We need the seal ring for a hand-worked butterfly valve, 200 a year. It must close the passage at 10 bar from either side, seal round both stems, and seal the body joint.

Origin: where pipe and stem axes cross. Two body halves enclose the ring in a pocket 64 mm across, with floors 10 mm either side of the origin around a 47.5 mm passage. At radii 28 to 32 mm each floor drops another 3 mm.

The disc is a 48.4 mm sphere cut by hub faces 22.5 mm from the origin. Its 12.9 mm stems are fixed to it and reach 41 and 64.5 mm, so the ring must pass over them. Bearings back the ring from 32 mm outwards.

It sees water, air and powder, no oil, at -10 to 95 °C. Silicone grease is allowed. Keep the turning torque low: the handle is short.

The ring has to stretch over a fixed stem and live in hot water without oil, so it is EPDM, 70 Shore A. It is compression moulded, with side pins for the stem holes.

Squeezing broad faces hard would cost torque, so it seals on narrow features:

- **Disc:** the bore is 47.9 mm, with a ridge 2 mm wide at 47.4 mm, 1.0 mm under the disc. At 0.25 mm high it strips off the mould core.
- **Hubs:** flat pads 44 mm apart press 0.5 mm on each hub. R16 blends join them to the round bore, because a sharp corner would leave a leak path.
- **Stems:** the holes are 13.2 mm and clear, except for one 12 mm bead each.
- **Body:** each end face is squeezed 0.2 mm, and its bead on a 52 mm circle 0.7 mm.

Lips 2.3 mm high key into the 3 mm recesses and hold the ring in place. The 0.7 mm left over gives the rubber room to bulge.

CAD program (FreeCAD, mm):

```python
"""Seat. Centre at the origin, stem holes along y."""

import math

import FreeCAD as App
import Part
from FreeCAD import Vector

POCKET_D = 64
POCKET_DEPTH = 10
KEY_W = 4
HUB_Y = 22.5
SEAT_BORE, BAND_Z = 47.9, 7                   # a band that fills the pocket backs the disc's rim
RIDGE_D, RIDGE_W, PAD_BLEND = 47.4, 2, 16     # the rim shuts on a ridge that blends into the hubs' pads
FACE_SQUEEZE, PAD_SQUEEZE = 0.2, 0.5          # on each pocket floor and each hub of the disc
RIB_R, FACE_RIB_D, FACE_RIB_H = 1, 52, 0.5    # a sealing bead on each end face
STEM_HOLE, STEM_RIB_D, STEM_RIB_Y = 13.2, 12, 25                      # and one in each stem hole
LIP_H, LIP_PLAY, LIP_R = 2.3, 0.2, 0.5        # lips, with room to bulge in the ring grooves


def bore_outline(z, d):
    """A circle with two flats, blended by arcs that touch both."""
    r, pad_y = d / 2, HUB_Y - PAD_SQUEEZE
    cy = pad_y - PAD_BLEND
    cx = math.sqrt((r - PAD_BLEND) ** 2 - cy ** 2)
    a = math.atan2(cy, cx)
    ex, ey = r * math.cos(a), r * math.sin(a)
    mid = (a + math.pi / 2) / 2
    mx, my = cx + PAD_BLEND * math.cos(mid), cy + PAD_BLEND * math.sin(mid)
    curves = [
        Part.LineSegment(Vector(-cx, pad_y, z), Vector(cx, pad_y, z)),
        Part.Arc(Vector(cx, pad_y, z), Vector(mx, my, z), Vector(ex, ey, z)),
        Part.Arc(Vector(ex, ey, z), Vector(r, 0, z), Vector(ex, -ey, z)),
        Part.Arc(Vector(ex, -ey, z), Vector(mx, -my, z), Vector(cx, -pad_y, z)),
        Part.LineSegment(Vector(cx, -pad_y, z), Vector(-cx, -pad_y, z)),
        Part.Arc(Vector(-cx, -pad_y, z), Vector(-mx, -my, z), Vector(-ex, -ey, z)),
        Part.Arc(Vector(-ex, -ey, z), Vector(-r, 0, z), Vector(-ex, ey, z)),
        Part.Arc(Vector(-ex, ey, z), Vector(-mx, my, z), Vector(-cx, pad_y, z)),
    ]
    return Part.Wire([c.toShape() for c in curves])


def seat_bore(half_length):
    """Round, with two flat pads for the disc's hubs and a ridge for its rim."""
    outlines = [
        bore_outline(z, d)
        for z, d in ((0, RIDGE_D), (RIDGE_W / 2, SEAT_BORE), (half_length, SEAT_BORE))
    ]
    return Part.makeLoft(outlines, True, True)


def stem_hole(length):
    """Along z from the seat's centre, narrowed by its sealing bead."""
    bead = Part.makeTorus(STEM_RIB_D / 2 + RIB_R, RIB_R, Vector(0, 0, STEM_RIB_Y))
    return Part.makeCylinder(STEM_HOLE / 2, length).cut(bead)


face_z, lip_z = POCKET_DEPTH + FACE_SQUEEZE, POCKET_DEPTH + LIP_H
lip_r = POCKET_D / 2 - KEY_W + LIP_PLAY

band = Part.makeCylinder(POCKET_D / 2, BAND_Z)
rim = Part.makeCone(POCKET_D / 2, POCKET_D / 2 - LIP_PLAY, lip_z - BAND_Z, Vector(0, 0, BAND_Z))
recess = Part.makeCylinder(lip_r, LIP_H, Vector(0, 0, face_z))
half_seat = band.fuse(rim).cut(recess)
lip_edges = [
    e for e in half_seat.Edges
    if isinstance(e.Curve, Part.Circle) and e.Curve.Center.z > BAND_Z + 1
]
half_seat = half_seat.makeFillet(LIP_R, lip_edges)

face_bead = Part.makeTorus(FACE_RIB_D / 2, RIB_R, Vector(0, 0, face_z + FACE_RIB_H - RIB_R))
half_seat = half_seat.fuse(face_bead).cut(seat_bore(lip_z))

stem = stem_hole(POCKET_D)
result = (
    half_seat.fuse(half_seat.mirror(Vector(0, 0, 0), Vector(0, 0, 1)))
    .cut(stem.rotated(Vector(0, 0, 0), Vector(1, 0, 0), 90))
    .cut(stem.rotated(Vector(0, 0, 0), Vector(1, 0, 0), -90))
    .removeSplitter()
)
Part.show(result)
```
